The lower shell of an optical transceiver passes 10 W to a heat sink below. From the nose's face (y) and port axis (z), the caged body is 18.35 wide, y 34.8 to 93.3, bottom at z -4.0; latch shoulders at y 53.6, stop face at 83.2. A cover meets it at z 2.25. Inside sit a port 13.0 x 9.7 with a flange 14.2 wide at y 10.8 to 12.2 and a 1.0 gasket behind; a ferrule retainer 9.2 wide, ending at 16.9; a 1.0 card, underside z 1.25, 13.7 wide, notched at y 75.9 to 80.0; 2.0 high chips under it at y 57.2 and 67.0; and an optics carrier, underside z -1.0, at y 45. Thermal pads are 1.0 thick. Outside, a slider's 0.5 arms, x ±8.0 near the latch, travel 2.0, with lugs 3.0 long and two springs 2.2 x 8. Loads: latch 125 N, card 90 N, slider 50 N, ferrule 12 N. Yearly need: 50,000.

Walls between bay and slider can be only 0.65 thick, so I die-cast the shell in zinc and nickel-plate it. The inner pockets open upward with draft, for one pull. That is why the gasket's slope at the retainer's seat is 9.2 wide: the pocket above it is only 9.3 wide there, and a slope 10.7 wide would reach 0.7 under the wall at each end and lock the die's core. The sink's face is milled flat after casting.

Pedestals rise under the chips and the carrier to leave 0.75 for each 1.0 pad, a squeeze of a quarter. Two bosses at y 75.9 to 79.9 stand in notches of the card and take the 90 N of plugging in. The groove for the port's flange also squeezes the gasket, and slopes at its rear edge let the gasket slide in. Behind the retainer a wall takes the ferrule's 12 N; its gate for the fibres is 4.8 wide.

Notches 5.0 long take lugs 3.0 long on the slider's arms, which sets the 2.0 travel. Six M1.6 holes are tapped 4.3 deep for the cover.

The part in CadQuery (millimetres):

```python
"""Base."""

from math import radians, tan
import cadquery as cq

DRAFT, FINE_DRAFT = 1.0, 0.5
PLAY = 0.05
BODY_W, BODY_H, BODY_TOP = 18.35, 8.5, 4.5
BODY_BOTTOM = BODY_TOP - BODY_H
NOSE_L = 34.8
STOP_Y = NOSE_L + 48.4  # 48.2 at least
TIP_Y = STOP_Y + 10.1
SHOULDER_Y = STOP_Y - 29.6
RECESS_W, RECESS_DEEP = 10.8, 1.3
CARD_T = 1.0
SEAM = BODY_TOP - 2.25  # the shells meet level with the card's upper face
CARD_Z = SEAM - CARD_T
SHOULDER_R = 0.25
TIP_LEAD_L, TIP_LEAD_H = 1.0, 0.3
NOSE_W, NOSE_H = 18.6, 12.0
SNOUT_W = 14.4
SNOUT_L = 6.0
PORT_W, PORT_H = 13.2, 9.75
WALL, TAIL_WALL = 0.8, 0.7
BAY_W = 14.0
NECK_W, NECK_Y = 10.0, (STOP_Y - 7.3, STOP_Y - 3.3)  # the host's connector begins 2.9 before the stop
NECK_CHAMFER, NECK_CLEAR = 0.6, 0.3
BAY_Y, FIBRE_BAY_W = NOSE_L - 0.6, 9.0
FIBRE_GATE_W, FIBRE_GATE_L, FIBRE_GATE_Z = 4.8, 2.4, -1.2  # narrow, to cut off the lanes' radiation
SCREW_D = 1.6
SCREW_PITCH = 0.35
TAP_DEEP, DRILL_DEEP = 4.3, 5.0
SCREWS_Y = (15.6, NOSE_L - 2.4, NECK_Y[0] + 1.6)  # the first pair holds the cover down on the optical port
SCREWS = [(x, y) for y in SCREWS_Y for x in (-6.6, 6.6)]
LEDGES_Y, LEDGES_Z = (53.0, 64.0), CARD_Z - 0.1  # clear of the thickest card
STROKE = 2.0
STRIP_T, STRIP_R, RAMP = 0.5, 0.5, 30
ARM_Z = BODY_TOP - BODY_H / 2
WEDGE_H = 1.8
LEDGE = ARM_Z - 2.0  # lower edge of the channels, and the base's parting line
TANG_X, ARM_X, DIP_X, CREST_X = 8.35, 8.85, 8.0, 8.92  # middle of the strip
DIP_WALL = DIP_X - STRIP_T / 2 - 0.1  # backs the wedge, so that it lifts the cage's flap flush with the shoulders
JOGS = [(SNOUT_L + 0.2, TANG_X, ARM_X), (SHOULDER_Y - 6.0, ARM_X, DIP_X), (SHOULDER_Y - 0.2, DIP_X, CREST_X)]
WEDGE_Y = (SHOULDER_Y - 1.4, SHOULDER_Y + 2.6)
LUG_Y, LUG_BOTTOM = (27.0, 30.0), -3.0
BRIDGE_Y = (26.2, 29.8)
SPRING_D = 2.2
SPRING_L = 8.0
SPRING_X, SPRING_Z = 6.55, 1.1
FINGER_Y = BRIDGE_Y[0] - STRIP_R - STRIP_T
SPRING_Y = FINGER_Y - SPRING_L
CATCH_Y = 2.3
FLANGE_Y = (10.8, 12.2)
GROOVE_W, GROOVE_Y, GROOVE_LEAD = 14.9, (10.73, 13.02), 0.4
MT_L = 4.0
MT_Y = CATCH_Y + 8.3
MT_END = MT_Y + MT_L
RETAINER_W = 9.2
RETAINER_Z, RETAINER_END = (-2.4, 2.2), MT_END + 2.3
BOARD_Y = 46.5
DSP_Y = 57.2
CHIP_H = 2.0
CONVERTERS = [(-3.3, 67.0), (3.3, 67.0)]
CARRIER_L = 11.0
CARRIER_T = 3.0
CARRIER_LAP = 4.0
CARRIER_Y = BOARD_Y + CARRIER_LAP - CARRIER_L / 2
CHIP_T = 0.25
DECK = SEAM - CHIP_T  # lasers and amplifier stand flush with the board, close to its edge, for short bonds
PAD_W = 10.0
SMALL_PAD_W = 4.0
PAD_GAP = 0.75
PEDESTAL_Z = CARD_Z - CHIP_H - PAD_GAP
PADS = [(0, CARRIER_Y, DECK - CARRIER_T - PAD_GAP), (0, DSP_Y, PEDESTAL_Z)]


def jog_run(x0, x1):
    return abs(x1 - x0) / tan(radians(RAMP))


def both_sides(half):
    """A closed outline from its right half."""
    return [*half, *[(-x, y) for x, y in reversed(half)]]


def drafted(outline, z0, z1, r=0, draft=DRAFT):
    """A solid on an outline at z0, its corners rounded by r, that narrows towards z1."""
    start = cq.Wire.makePolygon([cq.Vector(x, y, z0) for x, y in outline], close=True)
    if r:
        start = start.fillet2D(r, start.Vertices())
    inset = abs(z1 - z0) * tan(radians(draft))
    end = start.offset2D(-inset, "intersection")[0].moved(cq.Location((0, 0, z1 - z0)))
    return cq.Workplane(obj=cq.Solid.makeLoft([start, end]))


def block(w, ys, z0, z1, x=0, r=0.5, end_r=0, draft=DRAFT):
    """A drafted block, w wide between ys, from z0 to z1; off centre, a pair."""
    left, right = x - w / 2, x + w / 2
    outline = [(left, ys[0]), (right, ys[0]), (right, ys[1]), (left, ys[1])]
    feature = drafted(outline, z0, z1, r, draft)
    if end_r:
        feature = feature.faces(">Z" if z1 > z0 else "<Z").edges().fillet(end_r)
    if x:
        feature = feature.union(feature.mirror("YZ"))
    return feature


def tip_lead(z, way):
    """Slopes the tail's outer face at z, so that it finds the cage's mouth and lifts the heat sink."""
    return (
        cq.Workplane("YZ")
        .polyline([(TIP_Y - TIP_LEAD_L, z), (TIP_Y, z), (TIP_Y, z + way * TIP_LEAD_H)])
        .close()
        .extrude(BODY_W, both=True)
    )


def gasket_lead(w, z, way):
    """Slopes the groove's rear edge at z, so that the port gasket is squeezed as it slides in."""
    return block(w, (GROOVE_Y[0] + 0.1, GROOVE_Y[1] + GROOVE_LEAD), z, z + way * 1.3, r=0.6, draft=20)


def base_blank():
    """The base's outside, before it is hollowed."""
    channel = ARM_X - STRIP_T
    slope = JOGS[1][0] - STROKE
    walls = both_sides([(SNOUT_W / 2, SNOUT_L), (channel, SNOUT_L + 1.6), (channel, slope),
                        (DIP_WALL, slope + jog_run(channel, DIP_WALL)), (DIP_WALL, NECK_Y[0] + 1)])
    return (
        # Below the channels: snout, nose and body
        block(SNOUT_W + 0.1, (0, SNOUT_L + 1), LEDGE, -NOSE_H / 2, r=0.25, end_r=0.2)
        .union(block(NOSE_W, (SNOUT_L, NOSE_L), LEDGE, -NOSE_H / 2, r=0.25, end_r=0.2))
        .union(block(BODY_W, (NOSE_L - 1, TIP_Y), LEDGE, BODY_BOTTOM))
        # Walls behind the slider's arms, set in at the latch pockets
        .union(drafted(walls, SEAM, LEDGE, draft=-DRAFT))
        .union(block(SNOUT_W, (0.05, SNOUT_L - PLAY), PORT_H / 2, LEDGE, r=0.2, draft=-FINE_DRAFT))
        .union(block(SNOUT_W, (SNOUT_L - 1, SNOUT_L + 1), SEAM, LEDGE, r=0))
        # Lower latch shoulders, sides and rear wall
        .union(block(BODY_W, (SHOULDER_Y, NECK_Y[0]), LEDGE, ARM_Z - WEDGE_H / 2 - 0.1, r=SHOULDER_R))
        .union(block(BODY_W, (WEDGE_Y[1] + 0.4, NECK_Y[0] + 1), LEDGE, CARD_Z, r=0))
        .union(block(BODY_W, NECK_Y, LEDGE, SEAM, r=0))
        # Recess whose end is the stop face
        .cut(block(RECESS_W, (STOP_Y, TIP_Y + 1), BODY_BOTTOM, BODY_BOTTOM + RECESS_DEEP))
        .cut(tip_lead(BODY_BOTTOM, 1))
    )


def base_casting():
    floor, port_floor = BODY_BOTTOM + WALL, -PORT_H / 2
    tail_floor = BODY_BOTTOM + RECESS_DEEP + TAIL_WALL
    seat, gate = RETAINER_Z[0] - PLAY, RETAINER_END + 0.08
    base = (
        base_blank()
        # Port, flange groove and the retainer's seat
        .cut(block(PORT_W, (-2, FLANGE_Y[1]), PORT_H / 2, port_floor, end_r=0.3, draft=FINE_DRAFT))
        .cut(block(GROOVE_W, GROOVE_Y, SEAM, port_floor - 0.3, r=0.4, end_r=0.3, draft=FINE_DRAFT))
        .cut(block(RETAINER_W + 0.25, (FLANGE_Y[1], gate), SEAM, seat, r=0.3))
        .cut(block(RETAINER_W - 0.2, (GROOVE_Y[1] + 1.2, gate - 0.8), seat, port_floor, end_r=0.4))
        .cut(gasket_lead(GROOVE_W - 0.1, SEAM, -1))
        .cut(gasket_lead(RETAINER_W, seat, -1))  # narrower than the pocket above it, so that the die's core draws
        # Spring pockets, and the notches that end the slider's stroke, relieved for the lugs' roots
        .cut(block(SPRING_D + 0.2, (SPRING_Y, FINGER_Y + STRIP_T + 0.2), SEAM, SPRING_Z - SPRING_D / 2 - PLAY,
                   x=SPRING_X, r=0.1))
    )
    notch_x = ARM_X - STRIP_T + 1.1
    for relief, bottom in ((0, LUG_BOTTOM - 0.15), (STRIP_T / 2, LEDGE - STRIP_T / 2)):
        y0, y1 = LUG_Y[0] - STROKE - relief, LUG_Y[1] + relief
        base = base.cut(
            cq.Workplane("XY", origin=(0, (y0 + y1) / 2, LEDGE))
            .pushPoints([(-notch_x, 0), (notch_x, 0)])
            .rect(2, y1 - y0)
            .extrude(bottom - LEDGE)
        )

    x, (y0, y1), c = NECK_W / 2, NECK_Y, NECK_CHAMFER
    neck = both_sides([(x + 2 * c, y0 - c), (x, y0 + c), (x, y1 - c), (x + 2 * c, y1 + c)])
    base = (
        base
        # Gate behind the ferrule, and the bay in which the fibres bow
        .cut(block(FIBRE_GATE_W, (gate - 1, gate + FIBRE_GATE_L + 1), SEAM, FIBRE_GATE_Z, end_r=0.4))
        .cut(block(FIBRE_BAY_W, (gate + FIBRE_GATE_L, BAY_Y - 0.4), SEAM, port_floor, end_r=0.4))
        .cut(block(FIBRE_BAY_W, (BAY_Y - 3, BAY_Y + 1), SEAM, floor, end_r=0.4))
        # Main bay, with the neck for the board and the room for the host's connector
        .cut(block(BAY_W, (BAY_Y, NECK_Y[0]), SEAM, floor, end_r=0.4))
        .cut(block(NECK_W, (NECK_Y[0] - 2, NECK_Y[1] - 1.2), SEAM, floor, end_r=0.4, draft=2))
        # The neck's floor stands clear of the supply's copper, and its corners of the board's fillets
        .cut(drafted(neck, SEAM, SEAM - (CARD_T + 0.1 + NECK_CLEAR)))
        .cut(block(BODY_W + 2, (NECK_Y[1], TIP_Y + 1), LEDGE, tail_floor))
    )
    # Ledges under the board, pedestals for the thermal pads
    for y in LEDGES_Y:
        base = base.union(block(1.4, (y - 1, y + 1), floor - 0.1, LEDGES_Z, x=BAY_W / 2 - 0.2, r=0.4, draft=2))
    for x, y, z, w in [*[(*p, PAD_W) for p in PADS], (*CONVERTERS[1], PEDESTAL_Z, SMALL_PAD_W)]:
        base = base.union(block(w + 0.6, (y - w / 2 - 0.3, y + w / 2 + 0.3), floor, z, x=x, draft=5))
    return base


result = (
    base_casting()
    .copyWorkplane(cq.Workplane("XY", origin=(0, 0, SEAM)))
    .pushPoints(SCREWS)
    .hole(SCREW_D, TAP_DEEP)
    .pushPoints(SCREWS)
    .hole(SCREW_D - SCREW_PITCH, DRILL_DEEP)
)
```
